A robotic mower needs a curved top cover for the right side of its nose, beside the camera hood; people lean on it with up to 50 N, and it stands in sun and rain. With the origin on the floor under the drive axle (x rearward, y right, z up), it is held by three vertical screws from below, at x -150, y 101, z 182 and at x -62, y 75 and 132, z 215.5. The shell beneath is level at z 215.5 behind x -80 and falls from there to z 163.5 at x -200, with a cup 9.8 mm wide sunk in it to z 182 for the front screw's boss, and a blister up to z 226.5 at x -40 to -10, y 118 to 140; the hood's side lies at y 41.5, a heat sink's edge runs from x -59, y 40 to x -18, y 54, and the drive wheel, 112 mm in radius about x 0, z 112, starts at y 182. The yearly need is 60,000.

The cover is seen from above and handled, so its screws enter from below and its top stays whole. ASA suits the sun, and moulding gives the double curve at no extra cost per piece.

The top is lofted through three lengthwise curves that climb toward the rear and outward, which takes its outer edge over the inside of the wheel. The skin is 3.3 mm thick along z, which leaves about 2.7 mm square to the surface where the front is steepest, with a rim that hangs 7.5 mm below the top and hides the thickness. Beside the hood the rim ends just above the shell; farther out it stands clear, and three bosses bridge the space to the screws.

A hand could press between and outside these bosses. A rib at y 147, 2.3 mm thick at its thickest root and 1.4 mm at its front foot, therefore follows the shell's profile 0.3 mm above it, as far back as x -64. It is free in assembly, and under load it lands and passes the force straight down. Its rear end lies at x -24, within the rim's wall; at x -22 it would run through the rim and stand about 0.5 mm proud of the rim's rear face. Bosses, rib and rim all draw along z, so the mould needs no slides.

The part in build123d (millimetres):

```python
"""Right wing."""

import functools
import math
from build123d import *

WALL = 3
DRAFT = 1
BOSS_D = 8.4
PILOT_D = 3.1
SHELL_Z = 215.5
PLINTH_PROFILE = [(100, SHELL_Z, 0), (-80, SHELL_Z, 0), (-200, 163.5, 0)]
WING_PLAN = [(-189, 55, 2), (-165, 43, 3), (-70, 43, 10), (-17, 60, 2), (-24, 130, 100), (-16, 187, 2), (-103, 187, 25), (-179.5, 136, 7)]
WING_STATIONS = (-200, -165, -135, -103, -60, -5)
WING_CURVES = {30: (172, 186.5, 199.5, 212, 230, 244), 120: (169, 188, 205, 223, 239, 247), 200: (166, 195, 220, 238, 246, 251)}
WING_EDGE, WING_RIB_Y = 7.5, 147
WING_SCREWS = [(-150, 101, 182), (-62, 75, SHELL_Z), (-62, 132, SHELL_Z)]
UP = (0, 0, 1)


def lean(height, draft=DRAFT):
    return abs(height) * math.tan(math.radians(draft))


def oblong(length, width, r=0, at=(0, 0)):
    return [(at[0] + i * length / 2, at[1] + j * width / 2, r) for i, j in ((-1, -1), (1, -1), (1, 1), (-1, 1))]


def outline(corners, inset=0, z=0):
    """The closed wire through anticlockwise corners at height z, moved inward by inset."""
    spots, turns = [Vector(u, v, z) for u, v, _ in corners], []
    for k, (spot, (_, _, r)) in enumerate(zip(spots, corners)):
        come, go = (spot - spots[k - 1]).normalized(), (spots[(k + 1) % len(spots)] - spot).normalized()
        turn = math.atan2(come.cross(go).Z, come.dot(go))
        inward = Vector(0, 0, 1).cross(come + go).normalized()
        corner = spot + inward * (inset / math.cos(turn / 2))
        r = r and max(r - math.copysign(1, turn) * inset, 0.4)
        run, bulge = r * math.tan(abs(turn) / 2), math.copysign(r, turn) * (1 / math.cos(turn / 2) - 1)
        turns.append((corner - come * run, corner + inward * bulge, corner + go * run))
    edges = []
    for k, (start, middle, end) in enumerate(turns):
        if (start - turns[k - 1][2]).length > 1e-4:
            edges.append(Edge.make_line(turns[k - 1][2], start))
        if (end - start).length > 1e-4:
            edges.append(Edge.make_three_point_arc(start, middle, end))
    return Wire(edges)


def tapered(corners, *levels, on=Plane.XY):
    """A solid through the outline at each (height, inset)."""
    return Solid.make_loft([outline(corners, inset, z) for z, inset in levels], ruled=True).moved(on.location)


def drafted(corners, z0, z1, inset=0, draft=DRAFT, on=Plane.XY):
    """A prism that has the outline at z0 and narrows toward z1."""
    return tapered(corners, (z0, inset), (z1, inset + lean(z1 - z0, draft)), on=on)


def prism(corners, z0, z1, inset=0, on=Plane.XY):
    return Solid.extrude(Face(outline(corners, inset, z0)), (0, 0, z1 - z0)).moved(on.location)


def across(profile, inset=0, y0=-400, y1=400):
    return prism(profile, -y1, -y0, inset, Plane.XZ)


def under(profile, inset=0):
    """All below a profile that runs from rear to front."""
    (x1, z1, _), (x0, z0, _) = profile[0], profile[-1]
    return across([(x0, -200, 0), (x1, -200, 0), *profile], inset)


def peg(at, way, length, d, draft=0):
    """A round from at along way, of diameter d at its start and growing with the draft."""
    on = Plane(at, z_dir=way)
    return Solid.make_cone(d / 2, d / 2 + math.copysign(lean(length, draft), draft), length, on) if draft else Solid.make_cylinder(d / 2, length, on)


def boss(end, way, length, d=BOSS_D):
    return peg(end, way, length, d, 0.6)


def pilot(end, way, depth, d=PILOT_D):
    return peg(end, way, depth, d + lean(depth, 0.5), -0.5)


def one(shape):
    """The single solid of a boolean's result."""
    solids = [s for part in (shape if isinstance(shape, list) else [shape]) for s in part.solids()]
    return max(solids, key=lambda s: s.volume)


@functools.cache
def wing_top(drop):
    """All under the right wing's curved top, lowered by drop."""
    sections = []
    for y, heights in WING_CURVES.items():
        top = [Vector(x, y, z - drop) for x, z in zip(WING_STATIONS, heights)]
        feet = [Vector(WING_STATIONS[k], y, 120 - drop) for k in (-1, 0)]
        sections.append(Wire([Edge.make_spline(top, parameters=list(map(float, WING_STATIONS))), Edge.make_line(top[-1], feet[0]), Edge.make_line(*feet), Edge.make_line(feet[1], top[0])]))
    return Solid.make_loft(sections)


def wing_prism(inset):
    return tapered(WING_PLAN, (160, inset - 0.3), (260, inset + 1.2))


rib = drafted(oblong(110, 2.4, 0, (-79, WING_RIB_Y)), 250, 190, draft=0.5) - under([(0, 244, 0), (-64, SHELL_Z + 0.3, 0), *[(x, z + 0.3, 0) for x, z, _ in PLINTH_PROFILE[1:]]])  # ends within the rim's rear wall
with BuildPart() as wing:
    add(one(wing_prism(0) & wing_top(0)) - wing_top(WING_EDGE))
    add(one(wing_prism(WALL) & wing_top(WALL + 0.3)), mode=Mode.SUBTRACT)
    add([one(s & wing_top(WALL / 2)) for s in (one(rib), *[boss(at, UP, 35) for at in WING_SCREWS])])
    add([one(pilot(at, UP, 35) & wing_top(WALL)) for at in WING_SCREWS], mode=Mode.SUBTRACT)

result = wing.part
```
